- Green light on a toy robot's shoulder, seen from the side; two per toy, 200,000 a year.
- Datum: the dome's axis at the arm's outer face; outward positive.
- Arm shell: opening 21.0 across through a 1.5 wall; behind it a pocket 22.8 across. A rib 2.0 wide at the rear of the pocket reaches in to radius 10.6, down to -2.7.
- Three posts, 2.2 across, stand behind at radius 10.1, with their tips at -2.7.
- A 5 mm lamp ends on the axis at -11.2.
- The toy's box leaves 10.8 outward.
- A thumb presses with 30 N. The light must not fall out, push in or turn.

Light has to pass and spread, so the dome is translucent polystyrene from a polished cavity. The gate sits on the flange, which the arm hides.

The flange is 22.6 across and 1.2 thick, wider than the 21.0 opening, so the dome cannot come out. The posts behind the flange keep it from being pushed in, and no glue is needed. A notch, 2.2 wide, takes the arm's rib and stops the dome turning.

The skirt, 20.8 across, fills the opening with 0.1 all round. The wall is 1.2 at the crown and the skirt, and up to about 2 under the raised step. The crown stands 5.4 out, half of what the box allows, and an arch carries a thumb better than a flat lens. A raised step and eight small studs, 1 mm across, decorate it; they taper toward their tips and draw with the cavity.

CAD program (build123d, mm):

```python
"""Shoulder dome. About its axis, with the arm's outer face at z = 0."""

import math
from build123d import *

WALL = 1.5
THIN = 1.2  # wall of small pieces and ribs
DRAFT = 1.0
RIB_DRAFT = 0.6
PLAY = 0.1
LAMP_R, LAMP_H = 10.4, 5.4  # the shoulder dome
LAMP_STUDS = (8, 7.5, 1)  # number, radius of their ring, diameter
LAMP_FLANGE = 11.3
LAMP_KEY = 2  # a rib in the arm, which enters a notch in the flange and keeps the dome from turning
TOP = Plane.XY
SIDE = Plane.XZ


def lean(height, draft):
    return abs(height) * math.tan(math.radians(draft))


def polar(radius, degrees, centre=(0, 0)):
    return centre[0] + radius * math.cos(math.radians(degrees)), centre[1] + radius * math.sin(math.radians(degrees))


def oblong(x0, x1, y0, y1):
    return [(x0, y0), (x1, y0), (x1, y1), (x0, y1)]


def shrunk(points, by):
    """The outline with every side moved inward."""
    corners = [Vector(p) for p in points]
    turn = math.copysign(1, sum(a.cross(b).Z for a, b in zip(corners, corners[1:] + corners[:1])))
    normals = [Vector(0, 0, turn).cross(b - a).normalized() for a, b in zip(corners, corners[1:] + corners[:1])]
    moved = [p + (m + n) * (by / (1 + m.dot(n))) for p, m, n in zip(corners, normals[-1:] + normals, normals)]
    return [(p.X, p.Y) for p in moved]


def stack(plane, *levels):
    """A ruled loft through (height, outline) levels."""
    return Solid.make_loft([Wire.make_polygon([plane.from_local_coords((*p, h)) for p in points]) for h, points in levels], ruled=True)


def pad(plane, points, root, tip, draft=DRAFT):
    """The outline at its root, narrowing toward its tip."""
    return stack(plane, (root, points), (tip, shrunk(points, lean(tip - root, draft))))


def turned(plane, at, profile):
    """A body of revolution about the plane's normal, from its closed (radius, height) profile."""
    points = [plane.from_local_coords((at[0] + r, at[1], h)) for r, h in profile]
    return Solid.revolve(Face(Wire.make_polygon(points)), 360, Axis(plane.from_local_coords(at), plane.z_dir))


def post(plane, at, d, tip, root, draft=RIB_DRAFT):
    """A round post of diameter d at its tip."""
    return turned(plane, at, [(0, tip), (d / 2, tip), (d / 2 + lean(root - tip, draft), root), (0, root)])


with BuildPart() as dome:
    with BuildSketch(SIDE):
        with BuildLine():
            Polyline((LAMP_R - 0.1, 0), (LAMP_R, -WALL), (LAMP_FLANGE, -WALL), (LAMP_FLANGE, -WALL - THIN), (LAMP_R - THIN, -WALL - THIN), (LAMP_R - THIN - 0.1, -0.2))
            TangentArc((0, LAMP_H - THIN), (LAMP_R - THIN - 0.1, -0.2), tangent=(1, 0))
            Line((0, LAMP_H - THIN), (0, LAMP_H))
            TangentArc((0, LAMP_H), (5.2, LAMP_H - 1), tangent=(1, 0))
            Polyline((5.2, LAMP_H - 1), (5.6, LAMP_H - 0.6), (6.8, LAMP_H - 0.9), (7.3, LAMP_H - 1.7))
            ThreePointArc((7.3, LAMP_H - 1.7), (9.3, 2.1), (LAMP_R - 0.1, 0))
        make_face()
    revolve(axis=Axis.Z)
    count, ring, d = LAMP_STUDS
    add([post(TOP, polar(ring, k * 360 / count), d, LAMP_H - 0.9, LAMP_H - 2.6, 4) for k in range(count)])
    add(pad(TOP, oblong(-LAMP_FLANGE - 1, -LAMP_R - 0.05, -LAMP_KEY / 2 - PLAY, LAMP_KEY / 2 + PLAY), -WALL - THIN - PLAY, PLAY - WALL, 0), mode=Mode.SUBTRACT)

result = dome.part
```
